Where a robot's arm leaves its chest, a round collar surrounds the shoulder ball. This part is the front half of the left one, with the strip of chest beside it.
- Datum: mounting face and the torso's vertical axis.
- The shoulder ball, 122 mm across, turns about its centre, 195 mm to the side and 300 mm up.
- The gap to the ball must not admit a fingertip: 4 mm at most at its narrowest (ISO 13857).
- The shoulder drive, 75 mm across, reaches 132 mm to the side on the ball's horizontal axis. A neck within 40 mm of that axis continues into the ball.
- The chest's front shell, 3 mm thick, ends 124 mm to the side; the surface must run on smoothly. A matching rear half meets this part on the plane through the torso's axis. The chest's front and back come apart there for service.
- The upper arm swings in toward the collar, and children's hands may be there.
- One for each robot, ten a year.

The part is all curved skin with no screws, needed ten times a year, so it is printed in resin and bonded to the chest before painting. That also hides the seam.

The collar is 138 mm across and ends 161 mm to the side. Its face is dished round the ball, down to a 90 mm throat that passes the drive's neck. The throat's edge lies 45 mm off the axis and 46 mm from the ball's centre. That is 64.3 mm away from the centre, so the gap is 3.3 mm.

The rim is rounded at 9 mm on the outside and at 2 mm where that round meets the dish, because the arm closes on it and a hand caught there should not meet a sharp edge. It is the 2 mm round that the arm comes nearest to. A 6 mm blend joins collar and chest. Behind the skin the collar is hollow, 132 mm across, which leaves ample air round the 75 mm drive. The cut at 124 mm is flat, for simple bonding. The one on the middle plane is flat too, but gets no glue: bonded there, the chest could not be closed round the shoulders or opened again.

The part in CadQuery (millimetres):

```python
"""Left front collar."""

import math
import cadquery as cq

SHOULDER_Z = 300
WALL = 3
CHEST = [(183, 138, -101, 93), (215, 141, -105, 96), (260, 142, -106, 98), (305, 142, -105, 97), (335, 140, -100, 94),
         (355, 134, -89, 86), (368, 124, -73, 74), (377, 106, -50, 55)]
PANEL_X = 124                          # the collars are bonded to the chest here
TORSO_FULL = 2.6                       # 2 is an ellipse
COLLAR_D, COLLAR_X, COLLAR_EDGE, COLLAR_BLEND, COLLAR_THROAT = 138, 161, 9, 6, (90, 149)     # throat: bore round the ball, and its x
WAIST_EDGE = 1.2                       # radius on the chest's lower edge


def oval(z, w, y0, y1, full):
    """Closed curve at height z from -w to w and y0 to y1, widest at y = 0; full: its fullness."""
    points, steps = [], range(12, 60)
    for k in steps:
        t = 2 * math.pi * k / 48
        c, s = math.cos(t), math.sin(t)
        r = (abs(c) ** full + abs(s) ** full) ** (-1 / full)
        points.append(cq.Vector(w * r * c, (y1 if s >= 0 else -y0) * r * s, z))
    return cq.Wire.assembleEdges([cq.Edge.makeSpline(points, periodic=True, parameters=[*steps, steps[0] + 48])])


def even(rows, count):
    """Rows at even steps, on curves that pass through the given ones and never overshoot them."""
    steps = [math.hypot(b[0] - a[0], max(abs(v - u) for u, v in zip(a[1:], b[1:]))) for a, b in zip(rows, rows[1:])]
    rates = [[(v - u) / h for u, v in zip(a, b)] for a, b, h in zip(rows, rows[1:], steps)]
    slopes = [rates[0], *([2 * p * q / (p + q) if p * q > 0 else 0 for p, q in zip(a, b)] for a, b in zip(rates, rates[1:])), rates[-1]]
    out = []
    for i in range(count):
        s, k = i * sum(steps) / (count - 1), 0
        while k < len(steps) - 1 and s > steps[k]:
            s, k = s - steps[k], k + 1
        t, h = s / steps[k], steps[k]
        out.append([(1 + 2 * t) * (1 - t) ** 2 * a + t * (1 - t) ** 2 * h * p + t * t * (3 - 2 * t) * b + t * t * (t - 1) * h * q
                    for a, b, p, q in zip(rows[k], rows[k + 1], slopes[k], slopes[k + 1])])
    return out


def inset(rows, wall, inward):
    """Rows of the room behind a wall; inward: the way each column moves."""
    out = []
    for k, r in enumerate(rows):
        a, b = rows[max(k - 1, 0)], rows[min(k + 1, len(rows) - 1)]
        out.append([r[0], *(r[i] + way * wall * math.hypot(1, (b[i] - a[i]) / (b[0] - a[0])) for i, way in enumerate(inward, 1))])
    return out


def torso_loft(rows, wall=0, low=0, count=14):
    """Body through torso rows; low moves its lower end face."""
    rows = inset(even(rows, count), wall, (-1, 1, -1))
    rows[0][0] += low
    return cq.Workplane(obj=cq.Solid.makeLoft([oval(z, w, y0, y1, TORSO_FULL) for z, w, y0, y1 in rows]))


def collar(room):
    """A shoulder collar, dished round the ball, or the room inside it."""
    edge, (bore, throat) = COLLAR_EDGE, COLLAR_THROAT
    # half section: radius, then distance along x
    half = cq.Workplane(cq.Plane((0, 0, SHOULDER_Z), xDir=(0, 0.6, -0.8), normal=(0, -0.8, -0.6)))
    if room:
        half = (
            half.moveTo(0, 100)
            .lineTo(COLLAR_D / 2 - WALL, 100)
            .lineTo(COLLAR_D / 2 - WALL, COLLAR_X - 7)
            .lineTo((COLLAR_D - 11) / 2, COLLAR_X - 4.5)
            .radiusArc((bore / 2, throat - WALL), 40)
            .lineTo(bore / 2, throat)
            .radiusArc(((COLLAR_D - 8) / 2, COLLAR_X + 0.5), -40)
            .lineTo(0, COLLAR_X + 0.5)
            .close()
        )
    else:
        half = (
            half.moveTo(0, 105)
            .lineTo(COLLAR_D / 2, 105)
            .lineTo(COLLAR_D / 2, COLLAR_X - edge)
            .radiusArc((COLLAR_D / 2 - edge, COLLAR_X), -edge)
            .lineTo(0, COLLAR_X)
            .close()
        )
    return half.revolve(360, (0, 0), (0, 1))


def chest_shell():
    """The chest with its left collar."""
    shell = torso_loft(CHEST).edges("<Z").fillet(WAIST_EDGE)
    shell = shell.union(collar(False))
    # the seam between collar and chest
    shell = shell.edges("%BSPLINE").filter(lambda e: e.Center().x > 100).fillet(COLLAR_BLEND)
    shell = shell.cut(torso_loft(CHEST, WALL, -1)).cut(collar(True))
    # the rim of the dish
    return shell.edges(">X").fillet(2)


def chest_corner():
    """Front half of the left collar, with the side of the chest under it."""
    corner = cq.Workplane(origin=(PANEL_X, -200, 100)).box(200 - PANEL_X, 200, 300, centered=False)
    return chest_shell().intersect(corner)


result = chest_corner()
```
